The open top of a cart's electronics box needs a removable cover that keeps out hosed water, IP65. It closes a rim 256 x 540 mm with sixteen M4 tapped holes, which from the centre lie 119 mm to each side at 0, 87, 174 and 261 mm toward both ends, and in the middle of each end at 261 mm. An 18 mm wide foam seal, compressed by 1 mm, pushes up with about 0.05 N/mm2, steel rings hold the cover 2 mm above the rim, and a load tray passes 13 mm above the rim; sealing washers 10 mm across go under the screw heads, and 200 covers are needed a year.

What can spoil this seal is the cover bowing up between its screws. The longest span is 119 mm, across the ends, where the foam lifts with 0.9 N per millimetre. Counting a band of sheet 60 mm wide, that push would lift a 2 mm aluminium cover by 0.35 mm; as the foam eases when the cover rises, about three quarters of the squeeze stay. A 1 mm cover would be eight times as limp and keep only about a quarter.

So the cover is a flat sheet of 2 mm 5052. It needs no folded edge, and stays low under the tray, with room for washers and screw heads.

It has the rim's outline. The holes are 5 mm for M4, which allows for scatter in the tapped holes, and the 10 mm sealing washers still cover them. Laser cutting does all of it; powder coat protects it.

The model, in FreeCAD:

```python
"""Box lid."""

import FreeCAD as App
import Part
from FreeCAD import Vector

BOX_X = 128
BOX_Y = 270
LID_T = 2
LID_HOLES = [(x, 87 * k) for x in (-119, 119) for k in range(-3, 4)] + [(0, -261), (0, 261)]


def holes(points, d):
    return [Part.makeCylinder(d / 2, thickness + 2, Vector(x, y, -1)) for x, y in points]


thickness = LID_T
hole = 5

flat = Part.makeBox(2 * BOX_X, 2 * BOX_Y, thickness, Vector(-BOX_X, -BOX_Y, 0))
corners = [e for e in flat.Edges if e.BoundBox.ZLength > thickness / 2]
flat = flat.makeFillet(1, corners)
flat = flat.cut(holes(LID_HOLES, hole))

result = flat
Part.show(result)
```
